This bush guides a captive, spring-returned thumb screw in the front of a router module. All distances run forward from the back of the front plate, in mm.

1. Plate: 1.5 thick, hole 6.1, countersunk 90° to 6.8 at the back. Nothing may stand out behind it.
2. Screw: M3 shank with a collar 4.2 across. Undone, the collar lies from 4.6 to 5.4 and must be stopped there; done up, it lies 4 further back. The screw needs 0.25 of sideways float.
3. Knob on the screw: a sleeve of 8.0 bore runs over the bush with the same float. Its floor must seat on the bush at 10.5.
4. Spring: 5.5 outside, pushing the knob's floor forward; solid at 2.8.
5. A pull of 50 N on the knob must not free the screw.
6. Number a year: 4,000.

The bush is a stepped tube with one inner floor that does two jobs: the collar stops against its back, and the spring stands on its front. The floor is 1 mm thick. At 50 N the shear round the collar is 50/(π × 4.2 × 1) = 4 MPa.

Behind the floor, a 4.7 mm bore, 5.4 mm deep, sets the collar's stop. In front, a 5.8 mm bore leaves the spring 4.1 mm when done up, well over its solid length. The 3.5 mm hole in the floor and the 7.5 mm outside both give 0.25 mm of float.

A 6 mm spigot passes the plate and is flared into the countersink, flush with the back; the 7.5 mm shoulder takes the clamping force in front. Stainless 304 stands the flaring and needs no plating on its sliding faces. The part is turned and drilled from both ends.

The part in FreeCAD (millimetres):

```python
"""Ferrule. Origin at the face plate's back. The spigot is flared into the plate's countersink."""

import FreeCAD as App
import Part
from FreeCAD import Vector

PLATE_T = 1.5
M3 = 3
THUMB_STROKE = 4
FERRULE_D, FERRULE_L = 7.5, 10.5
FLOAT = 0.25
SPIGOT_D = 6
FLARE_D = 6.8
FLOOR_T = 1
COLLAR_D = 4.2
COLLAR_T = 0.8
GROOVE_W = 1.2
COLLAR_Z = THUMB_STROKE + GROOVE_W / 2  # from the plate's back, with the screw undone; done up, the collar still lies 0.6 in front of that face
REAR_BORE, REAR_DEPTH, FLOOR_HOLE = COLLAR_D + 2 * FLOAT, COLLAR_Z + COLLAR_T, M3 + 2 * FLOAT
SPRING_BORE = 5.8
SPRING_DEPTH = FERRULE_L - REAR_DEPTH - FLOOR_T
flared = True

flare = (FLARE_D - SPIGOT_D) / 2
spigot = Part.makeCylinder(SPIGOT_D / 2, PLATE_T)
body = Part.makeCylinder(FERRULE_D / 2, FERRULE_L - PLATE_T, Vector(0, 0, PLATE_T))
floor_hole = Part.makeCylinder(FLOOR_HOLE / 2, FERRULE_L)
spring_bore = Part.makeCylinder(SPRING_BORE / 2, SPRING_DEPTH, Vector(0, 0, FERRULE_L - SPRING_DEPTH))
rear_bore = Part.makeCylinder(REAR_BORE / 2, REAR_DEPTH)
ferrule = spigot.fuse(body).cut(floor_hole).cut(spring_bore).cut(rear_bore)
if flared:
    ferrule = ferrule.fuse(Part.makeCone(FLARE_D / 2, SPIGOT_D / 2, flare)).cut(
        Part.makeCone(REAR_BORE / 2 + flare, REAR_BORE / 2, flare)
    )
    # the solid flare cone also fills the mouth of the bore
    ferrule = ferrule.cut(rear_bore)

result = ferrule.removeSplitter()
Part.show(result)
```
